- Keeps rain, spray mist and rinsing water out of a drone's battery bay, between a flat metal deck and the flange of a lift-off cover.
- Datum: centre of the cover on the deck. The cover's foot measures 168 x 262 mm outside, with 14 mm corners; its flat flange runs 13 mm outward from there.
- Hand-turned buttons hold the flange 2.6 mm above the deck.
- Two notches in the flange, centred at (±95, 0), reach in to x = ±91.2. They fit over screw heads and must stay outside the sealed line.
- Four 6 mm key holes in the deck at (±82, ±97) must end up inside it, and still pass a hex key.
- The cover comes off at every battery change, many times a day.
- 200 a year.

The seal has to close a 2.6 mm gap with only hand-turned buttons pressing, so it must be soft. I use closed-cell foam, which doesn't soak up water, 4 mm thick; it is squeezed by 35 %. An adhesive back keeps it on the deck when the cover is lifted.

It is one closed ring, laser-cut from sheet, with no joint to leak. The inner edge follows the cover's foot, 168 x 262 mm with 14 mm corners. The band is 6 mm wide, so the outside is 180 x 274 mm with 20 mm corners. That puts its outer edge at x = 90, 1.2 mm inside the flange's notches. At the four key holes the foam laps 1 mm over the hole's edge, which leaves 5 mm of band on solid deck outside it and room for the key.

The part in CadQuery (millimetres):

```python
"""Cover seal."""

import cadquery as cq

COVER_BASE = (168, 262)
COVER_CORNER = 14
SEAL = 4
SEAL_SPAN = (0, 6)


def pad(size, radius):
    """A level rectangle with round corners."""
    return cq.Sketch().rect(size[0], size[1]).vertices().fillet(radius)


inner, outer = (
    cq.Workplane("XY")
    .placeSketch(pad([size + 2 * out for size in COVER_BASE], COVER_CORNER + out))
    .extrude(SEAL)
    for out in SEAL_SPAN
)
seal = outer.cut(inner)

result = seal
```
